On the right of a toy drone's camera pod, this plate bears the pod's 3 mm trunnion and ends its swing at 5° up and 90° down; 200,000 a year. Positions are (back, up) from the tilt axis, "out" is from the mid-plane, in mm: the trunnion reaches 12 out, and a 3 × 1 O-ring on it must drag lightly; the pod's collar is 9.6 out; a 2.2 pin, at (0, 5) with the camera level, reaches 10.8 out with a 0.3 chamfer at its end, moves forward as the camera dips and presses on its stop with up to 6 N. A 6 mm motor's tail reaches 11.3 out at (18.4, −4.9), a 3.03 post with a pilot hole for a 1.4 screw ends 9.7 out at (21, 1.5), and the deck at −9.5 has a key 1.2 wide and 1.1 high 4 back and a screw boss 25.4 back and 12.3 out.

Bearing, brake and end stops share one axis here, so one ABS moulding forms all three. The plate is 1 mm thick.

A boss on its outer side holds the O-ring in a pocket 4.7 mm across and 1.2 mm deep. That leaves 0.85 mm for a 1 mm cord, a squeeze of 15%, and the pod's collar closes the pocket. Behind it, a 3.1 mm bore carries the trunnion.

The pin runs in a curved slot 2.5 mm wide, 5 mm from the axis. It meets the slot's ends about 1° beyond the travel asked for, so play can't cut the travel short. There the pin bears on 0.8 mm of the plate, up to its chamfer, and 6 N on 2.2 × 0.8 mm is 3.4 MPa.

A 6.2 mm hole steadies the motor's tail. A socket 1.5 mm deep takes the post, and a notch and a slotted foot fit the deck's key and screw.

The model, in CadQuery:

```python
"""Stop plate. The right one of the two plates that carry the camera pod; it steadies the motor's tail and holds the drag ring.

Drawn in its place in the aircraft: x = 0 is the mid-plane, the right is -x, the nose points to -y, and the tilt axis lies at y = -44, z = 32.8.
"""

import math
import cadquery as cq

WALL = 0.9
COVER = 1.1  # wall round the post
DRAFT, RIB_DRAFT = 1.0, 0.55
COWL_Z = 23.3
NOSE_KNEE_Z = 28.0
SLOT_Y = -35.8
CLEAR_D = 1.6
TILT_Y, TILT_Z, TILT_RANGE = -44.0, 32.8, (-5, 90)
TRUNNION_D, PIVOT_PLAY, STOP_R, STOP_D = 3.0, 0.1, 5.0, 2.2
CLUTCH_WIDTH = 1.2
DRAG_GROOVE = 4.7  # seat of the O-ring 3 x 1
PLATE_X, PLATE_T, PLATE_FRONT_Y, PLATE_TOP = 9.7, 1.0, -53.3, 42.7
TIE_AT, TIE_D, TIE_SOCKET = (-23.0, 34.3), 3.4, 1.5  # post between the plates
KEY_Y, KEY_W, KEY_H = -40.0, 1.2, 1.2  # key on the deck that places the plate; KEY_H is 0.1 more than its height
MODULE = 0.5
WHEEL_TEETH = 20
IDLER_TEETH = 22
PINION_TEETH = 12
TRAIN_ANGLE = -15
GEARMOTOR_D = 6.0
PLATE_SCREW = (12.3, -18.6)


def tan(degrees):
    return math.tan(math.radians(degrees))


def polar(r, degrees, centre=(0, 0)):
    return centre[0] + r * math.cos(math.radians(degrees)), centre[1] + r * math.sin(math.radians(degrees))


IDLER_AT = polar(MODULE * (WHEEL_TEETH + IDLER_TEETH) / 2, TRAIN_ANGLE, (TILT_Y, TILT_Z))
PINION_AT = polar(MODULE * (IDLER_TEETH + PINION_TEETH) / 2, TRAIN_ANGLE, IDLER_AT)


def rod(y, z, x0, x1, d, draft=0.0):
    """A round pin across the aircraft, d thick at x0, that narrows toward x1 by the draft."""
    return cq.Workplane("YZ", origin=(x0, y, z)).circle(d / 2).extrude(x1 - x0, taper=draft)


def tilt_plate():
    """A side plate that stands on the deck over a key and has a slotted foot outboard."""
    (screw_x, y), w = PLATE_SCREW, KEY_W / 2 + 0.05
    outline = [
        (PLATE_FRONT_Y, NOSE_KNEE_Z),
        (TILT_Y - 1, COWL_Z),
        (y + 2.4, COWL_Z),
        (y + 2.4, COWL_Z + 3),
        (SLOT_Y + 1, PLATE_TOP),
        (PLATE_FRONT_Y, PLATE_TOP),
    ]
    notch = [(w + 0.4, COWL_Z), (w, COWL_Z + 0.4), (w, COWL_Z + KEY_H + 0.1)]
    key = cq.Workplane("YZ").polyline([(KEY_Y + s * v, z) for s in (1, -1) for v, z in notch[::s]]).close().extrude(15, both=True)
    foot = cq.Workplane(origin=(-screw_x - 1.3, y - 2.4, COWL_Z)).box(screw_x + 1.3 - PLATE_X, 4.8, PLATE_T, centered=False)
    # The screw's slot is open at the foot's outer edge
    slot = cq.Workplane(origin=(-screw_x + CLEAR_D / 2 - 5, y, 20)).slot2D(10, CLEAR_D).extrude(10)
    return (
        cq.Workplane("YZ", origin=(-PLATE_X, 0, 0))
        .polyline(outline)
        .close()
        .extrude(-PLATE_T)
        .edges("|X and <Y and >Z")
        .fillet(8.5)
        .union(rod(*TIE_AT, -PLATE_X, -PLATE_X - PLATE_T, TIE_D + 2 * COVER))
        .cut(key)
        .union(foot)
        .cut(slot)
    )


def drag_seat():
    """The drag ring's pocket, which the pod's thrust collar closes, and the trunnion's bearing behind it."""
    r, bore, x = DRAG_GROOVE / 2, (TRUNNION_D + PIVOT_PLAY) / 2, -PLATE_X - CLUTCH_WIDTH
    return (
        cq.Workplane("XY", origin=(0, TILT_Y, TILT_Z))
        .polyline([(-PLATE_X, 0), (-PLATE_X, r + 0.2), (-PLATE_X - 0.25, r), (x, r), (x, bore), (x - PLATE_T, bore), (x - PLATE_T, 0)])
        .close()
        .revolve(360, (0, 0, 0), (1, 0, 0))
    )


def stop_slot():
    """A slot along an arc about the tilt axis."""
    axis, r = (TILT_Y, TILT_Z), (STOP_D + 0.3) / 2
    a0, a1 = 90 + TILT_RANGE[0] + 0.8, 90 + TILT_RANGE[1] - 0.8
    middle = (a0 + a1) / 2
    return (
        cq.Workplane("YZ")
        .moveTo(*polar(STOP_R + r, a0, axis))
        .threePointArc(polar(STOP_R + r, middle, axis), polar(STOP_R + r, a1, axis))
        .threePointArc(polar(r, a1 + 90, polar(STOP_R, a1, axis)), polar(STOP_R - r, a1, axis))
        .threePointArc(polar(STOP_R - r, middle, axis), polar(STOP_R - r, a0, axis))
        .threePointArc(polar(r, a0 - 90, polar(STOP_R, a0, axis)), polar(STOP_R + r, a0, axis))
        .close()
        .extrude(-15)
    )


plate = (
    tilt_plate()
    .union(rod(TILT_Y, TILT_Z, -PLATE_X, -PLATE_X - CLUTCH_WIDTH - PLATE_T, DRAG_GROOVE + 2 * WALL))
    .cut(drag_seat())
)
# A socket takes the end of the left plate's post
end = TIE_D - 4 * PLATE_X * tan(RIB_DRAFT)
plate = (
    plate.union(rod(*TIE_AT, -PLATE_X, TIE_SOCKET - PLATE_X, end + 2 * COVER, DRAFT))
    .cut(rod(*TIE_AT, -PLATE_X, 0, end + PIVOT_PLAY, -RIB_DRAFT))
    .cut(rod(*TIE_AT, 0, -15, CLEAR_D))
    .cut(rod(*PINION_AT, 0, -15, GEARMOTOR_D + 0.2))
)
# The pod's pin runs in this slot, whose ends stop the tilt
plate = plate.cut(stop_slot())

result = plate
```
